Each wrist joint of our robot arm is closed by a round cover, and the cover needs a coloured trim ring that also clamps it down. There are three wrist joints on an arm, so 600 rings a year.

The cover's flange is 79.8 mm across and 1.2 mm thick and lies on the housing. From its middle a boss of 64.7 mm diameter rises 2.3 mm above the flange. Four M2 × 8 countersunk screws on a 73.5 mm circle, at 45° and every 90°, pass through ring and flange into the housing. Three jacking threads in the flange, on the same circle, should be hidden in use. People touch this end of the joint, so nothing may stand proud or be sharp.

The ring is turned from 6061 and painted orange; a plastic one would creep under the screws and need a mould.

It is 2.3 mm thick, so its top lies level with the cover's boss, and 79.8 mm across, level with the flange. The 65 mm bore leaves 0.15 mm round the boss, enough to drop on after painting.

That thickness also suits the screws. An M2 head needs a countersink 4.5 mm wide and 1 mm deep, which leaves 1.3 mm of metal to clamp with. On the 73.5 mm circle the countersinks keep clear of both edges.

The outer top edge has a 0.6 mm chamfer for the hand. There are no other holes, so the ring covers the three jacking threads; once it is off, its own screws can be used in them to lift the cover.

The part in OpenSCAD (millimetres):

```openscad
// Small cap ring. z = 0 is the housing's face, under the cover's flange, so the ring begins at z = 1.2; its outer side is up.

$fn = 192;

d = 80;  // barrel
ring_bore = 65;
cap_pcd = 73.5;
cap_m = 2;
COVER_T = 1.2;  // the cover's flange
CAP_T = 3.5;  // with the ring on it
CAP_ANGLES = [45, 135, 225, 315];
chamfer = 0.6;
hole_d = 2.4;  // clearance for the cap's screws
sink_d = 2 * 1.12 * cap_m;
eps = 0.01;

module cap_ring_profile() {
    r = (d - 0.2) / 2;
    polygon([
        [ring_bore / 2, COVER_T],
        [r, COVER_T],
        [r, CAP_T - chamfer],
        [r - chamfer, CAP_T],
        [ring_bore / 2, CAP_T]
    ]);
}

// Screw hole with a 90 degree countersink, its mouth at z = 0
module countersunk_hole() {
    sink = (sink_d - hole_d) / 2;
    translate([0, 0, COVER_T - CAP_T - 1])
        cylinder(h = CAP_T - COVER_T + 2, d = hole_d);
    translate([0, 0, -sink])
        cylinder(h = sink + eps, r1 = hole_d / 2, r2 = sink_d / 2 + eps);
}

difference() {
    rotate_extrude() cap_ring_profile();
    for (a = CAP_ANGLES)
        rotate([0, 0, a])
            translate([cap_pcd / 2, 0, CAP_T])
                countersunk_hole();
}
```
